Under a carriage deck, a toothed felt wheel runs along a rack and greases it; we need what holds its upright axle. Take the axle's centre and the deck's underside as datums. The axle has a 10 mm shank and needs a level seat 25 mm below the deck. Its nut and grease elbow stand up to 21.5 mm above that seat's underside. The deck offers two M5 threads, 46 mm from the axle along the track and 18 mm apart. The rack's top is 27 mm below the deck, and its tooth tips come within 17.1 mm of the axle's centre. Allow 20 N at the wheel's middle, 39 mm below the deck. Forty a year, in greasy, dusty surroundings.

The seat has to hang 25 mm below the screws while leaving the space above the axle open for its nut and elbow. A Z in bent sheet does that in one piece, so I laser-cut 3 mm S235, bend it twice and zinc it.

The lower leaf has a 10.5 mm hole for the axle. The upright stands 22 mm away, which leaves the nut clear of the bend. The upper leaf lies flat against the deck with two 5.5 mm holes.

I make it 36 mm wide. That slightly overlaps the rack's teeth in plan, but the underside passes 2 mm above them. The load is small: 20 N x 39 mm over a section of 36 x 3² / 6 = 54 mm³ is 14 N/mm². A milled block would cost more and gain nothing.

CAD program (CadQuery, mm):

```python
"""Felt wheel bracket. The origin lies on the axle's centre, at the lower leaf's underside; X runs along the track toward the screws, and the deck's underside is at Z = 25."""

import cadquery as cq
from cadquery.selectors import NearestToPointSelector

CLEAR = {3: 3.4, 4: 4.5, 5: 5.5, 6: 6.6, 8: 9, 10: 11}
FOOT_T = 15
FOOT_Z = 4
BEAM_Z = FOOT_Z + FOOT_T
BEAM_H = 85
SEAT_Z = BEAM_Z + BEAM_H
BLOCK_H = 36
RISER_T = 15.5
RISER_SEAT_DEPTH = 0.5
DECK_UNDER = SEAT_Z + BLOCK_H + RISER_T - RISER_SEAT_DEPTH
FELT_BRACKET_Z, FELT_BRACKET_W, FELT_STEP, FELT_SCREWS = 130, 36, 22, [(46, -9), (46, 9)]
BRACKET_T = 3
AXLE_HOLE = 10.5


FELT_RISE = DECK_UNDER - FELT_BRACKET_Z
WEB_NEAR = FELT_STEP - BRACKET_T / 2
WEB_FAR = FELT_STEP + BRACKET_T / 2
FELT_BRACKET_OUTLINE = [
    (-14, 0),
    (WEB_FAR, 0),
    (WEB_FAR, FELT_RISE - BRACKET_T),
    (56, FELT_RISE - BRACKET_T),
    (56, FELT_RISE),
    (WEB_NEAR, FELT_RISE),
    (WEB_NEAR, BRACKET_T),
    (-14, BRACKET_T),
]


def make_felt_bracket():
    inner_bends = NearestToPointSelector((WEB_NEAR, 0, BRACKET_T)) + NearestToPointSelector(
        (WEB_FAR, 0, FELT_RISE - BRACKET_T)
    )
    outer_bends = NearestToPointSelector((WEB_FAR, 0, 0)) + NearestToPointSelector((WEB_NEAR, 0, FELT_RISE))
    return (
        cq.Workplane("XZ")
        .polyline(FELT_BRACKET_OUTLINE)
        .close()
        .extrude(FELT_BRACKET_W / 2, both=True)
        .edges("|Y")
        .edges(inner_bends)
        .fillet(BRACKET_T)
        .edges("|Y")
        .edges(outer_bends)
        .fillet(2 * BRACKET_T)
        .copyWorkplane(cq.Workplane("XY"))
        .circle(AXLE_HOLE / 2)
        .cutBlind(FELT_RISE)
        .pushPoints(FELT_SCREWS)
        .circle(CLEAR[5] / 2)
        .cutBlind(FELT_RISE)
    )


result = make_felt_bracket()
```
